- Seals the mouth of a 250 mL lab bottle under its screw cap, and must hold by itself when the cap is loose. Trapped air pushes it out with about 7 N, rising to 12 N in a warm store.
- Heights are from the bottle's rim, on the axis.
- Bore: 30 mm, with a 0.5 mm chamfer at the rim. It is cylindrical to 3 mm down, then widens to 33.1 mm.
- Rim: flat from 31 to 33.6 mm diameter.
- Cap: a flat ring, 28.8 to 34 mm diameter, presses down with 260 N. Fully tight, it would stand 1.0 mm above the rim if nothing gave; it needs 0.2 mm of squeeze. Inside the ring a spigot reaches 1 mm lower, tapering from 28.8 to 26.8 mm.
- The cap's thread, 37.2 mm across its crests, passes over the plug.
- Pressed in by hand, lifted out by a gloved fingertip.
- Touches the sample; rinsed with ethanol or dilute bleach.
- 200,000 a year.

The plug has to give in the bore and spring back, so it is injection moulded in LDPE, softer than HDPE. Its sealing wall is 0.9 mm thick and 30.3 mm across at the top: 0.3 mm of squeeze, or 1%. I estimate 11 to 28 N to pull it out. That is above the 7 N at closing, but not surely above the 12 N of a warm store; a test must settle it.

Below the seal the wall tapers to a rounded nose, 7.5 mm down, which finds the bore before the squeeze begins.

The flange is 1.2 mm thick, which gives the cap its 0.2 mm of squeeze. At 36.6 mm across it overhangs the rim by 1.5 mm for a fingertip and still passes the cap's thread with 0.3 mm a side. The hollow's mouth is rounded at 0.8 mm, so the spigot enters without gripping.

The seal has half a degree of draft and the hollow has no undercut, so the plug comes straight out of its mould.

The model, in build123d:

```python
"""Plug."""

from math import radians, tan
from build123d import *

DRAFT = tan(radians(1))
FLANGE_D = 36.6  # overhangs the rim for a fingertip, and passes the cap's thread
FLANGE_T = 1.2
PLUG_WALL = 0.9
PLUG_DEPTH = 7.5
SEAL_D = 30.3  # 0.3 tight in the bore
SEAL_L = 3.5
SEAL_R = 3  # from the seal into the nose
FLANGE_R = 0.3  # at its root
MOUTH_R = 0.8
NOSE_D = 29  # lead-in
NOSE_R = 1.4


def corners(sketch, *points):
    """The sketch's corners at these (radius, height) points."""
    return [sketch.vertices().sort_by_distance((r, z, 0))[0] for r, z in points]


root, seal, nose = (SEAL_D / 2, 0), (SEAL_D / 2 - DRAFT / 2 * SEAL_L, -SEAL_L), (NOSE_D / 2, -PLUG_DEPTH)
waist = (seal[0] - PLUG_WALL, -SEAL_L)
mouth = (waist[0] + DRAFT * (SEAL_L + FLANGE_T), FLANGE_T)
hollow = (NOSE_D / 2 - 0.85 * PLUG_WALL, PLUG_WALL - PLUG_DEPTH)
with BuildPart() as plug:
    with BuildSketch(Plane.XZ) as profile:
        Polygon((0, -PLUG_DEPTH), nose, seal, root, (FLANGE_D / 2, 0), (FLANGE_D / 2, FLANGE_T),
                mouth, waist, hollow, (0, PLUG_WALL - PLUG_DEPTH), align=None)
        fillet(corners(profile, nose), NOSE_R)
        fillet(corners(profile, seal), SEAL_R)
        fillet(corners(profile, root), FLANGE_R)
        fillet(corners(profile, mouth), MOUTH_R)
        fillet(corners(profile, hollow), NOSE_R - PLUG_WALL)
    revolve(axis=Axis.Z)

result = plug.part
```
